This pin couples an assembly cart to a chain in a floor slot, and a lifting strap on the cart raises it by 24 mm to let go. Heights are from the floor: the chain's pushers end 16 mm below it and the slot is 40 mm deep; two lined bushes of 22 mm bore guide the pin, the lower from 39 to 61 mm and the upper ending at 270 mm; a loose washer on the strap, on which the pin must hang, has its top at 289 mm. The pin must overlap the pusher by at least 14 mm when down and stay in the slot when raised. It bears a pull of 3 kN with constant rubbing at its tip, and 20 are needed a year.

The lift of 24 mm has to be shared between clearing the pusher and staying in the slot. With the tip 32 mm down, the overlap is 16 mm; raised, the pin is 8 mm above the pusher and still 8 mm below the floor.

A 6 mm cross pin hangs it on the washer, so its hole is 324 mm from the tip. The whole pin is 332 mm long, and 21.8 mm in diameter to slide in the bushes.

From the middle of the overlap to the middle of the lower bush the lever is 74 mm, so 3 kN bends the pin with 218 MPa. Mild steel would be almost at yield. I use 42CrMo4 bar, bought quenched and tempered, with a yield of 750 MPa. The tip is hardened against wear and has a 2 mm taper to find the slot. The cross hole is at the top, where there is no bending. Centreless grinding gives the sliding surface.

The model, in FreeCAD:

```python
"""Tow pin, upright; Z = 0 at its tip, which is 32 below the floor when the pin is down."""

import FreeCAD as App
import Part
from FreeCAD import Vector

INCH = 25.4
T3 = 3.42
T6 = 6.35
T10 = 9.53
RAIL_H = 6 * INCH
BEAM_H = 3 * INCH
FLOOR_GAP = 1.5 * INCH
RAIL_TOP = FLOOR_GAP + RAIL_H
NOSE_TOP = RAIL_TOP + BEAM_H
TOW_TIP = 2
TOW_DROP = 32
TOW_PLAY = 0.2
SLEEVE_FLANGE_T = 3
WASHER_T = T3
SPRING_PIN_D = 6
HANDLE_DOWN = 8
ROCKER_UNDER = NOSE_TOP + SLEEVE_FLANGE_T
STRAP_TOP = ROCKER_UNDER + T6 + T10
TOW_CROSS_PIN = STRAP_TOP + WASHER_T + TOW_DROP + SPRING_PIN_D / 2
TOW_TOP = TOW_CROSS_PIN + HANDLE_DOWN
PIN_D = 22
PIN_CHAMFER = 1

bottom = 0
top = TOW_TOP
cross_pin = TOW_CROSS_PIN
cross_hole = SPRING_PIN_D

r = (PIN_D - TOW_PLAY) / 2
pin = Part.makeCylinder(r, top - bottom, Vector(0, 0, bottom))
pin = pin.makeChamfer(TOW_TIP, [e for e in pin.Edges if abs(e.CenterOfMass.z - bottom) < 0.01])
pin = pin.makeChamfer(PIN_CHAMFER, [e for e in pin.Edges if abs(e.CenterOfMass.z - top) < 0.01])
pin = pin.cut(Part.makeCylinder(cross_hole / 2, 2 * PIN_D, Vector(0, -PIN_D, cross_pin), Vector(0, 1, 0)))

result = pin
Part.show(result)
```
